- Job: one half of a split clamp that holds a drone's undrilled carbon arm tube between two plates.
- Datum: the tube's axis. The tube is 22 mm in diameter.
- The piece's own plate, 2 mm thick, has its inner face 15 mm from the axis.
- Two fully threaded M3 × 40 bolts, 15 mm to each side of the axis, come through that plate. The opposite half, a second plate and lock nuts follow from the other side.
- During assembly this half must stay on its plate and hold the bolts upright by itself.
- In four of the twenty places it is also bonded to the tube.
- Load: the tube presses into it with up to 3 kN in a hard landing.
- Room: 42 mm across the tube, because neighbouring arms converge.
- Used outdoors in dry weather; 200 a year.

The half has to act as a nut during assembly and as a clamp afterwards. I mill it from 6061-T6 flat bar as a plain profile, 38 mm wide and 6 mm thick, so one outline cut makes the seat and all sides. The 3 kN then presses on 22 × 6 mm, about 23 MPa.

Each bolt hole is tapped M3 over the 6 mm next to the plate and opened to 3.4 mm over the rest. The bolt fixes the piece to its plate and stands up as a guide. About 2.3 mm of metal remains beside the hole across the tube, and 1.3 mm along it.

The seat is 22.04 mm in diameter, which leaves a film of glue where the piece is bonded. The parting face stops 0.2 mm short of the tube's axis, so the bolts squeeze the tube before metal meets metal.

The model, in CadQuery:

```python
"""Tapped clamp half."""

import cadquery as cq

M3_CLEAR = 3.4
TUBE_D = 22
CLAMP_W, CLAMP_H, CLAMP_T, CLAMP_CORNER = 38, 15, 6, 1  # one half, from the tube's axis
CLAMP_BOLTS = 30
CLAMP_GAP = 0.2
CLAMP_THREAD, CLAMP_BOND = 6, 0.04  # one half of each pair is tapped, so that its bolts fix it to its plate and guide what follows; its seat has room for glue

seat = TUBE_D + CLAMP_BOND
thread = CLAMP_THREAD

clamp = (
    cq.Workplane("XY", origin=(0, -(CLAMP_H + CLAMP_GAP) / 2, 0))
    .box(CLAMP_W, CLAMP_H - CLAMP_GAP, CLAMP_T)
    .edges("|Z")
    .fillet(CLAMP_CORNER)
    .cut(cq.Workplane("XY").circle(seat / 2).extrude(CLAMP_T / 2, both=True))
)
for d, depth in ((3, CLAMP_H), (M3_CLEAR, CLAMP_H - thread)):
    clamp = clamp.cut(
        cq.Workplane("XZ")
        .pushPoints([(-CLAMP_BOLTS / 2, 0), (CLAMP_BOLTS / 2, 0)])
        .circle(d / 2)
        .extrude(depth)
    )

result = clamp
```
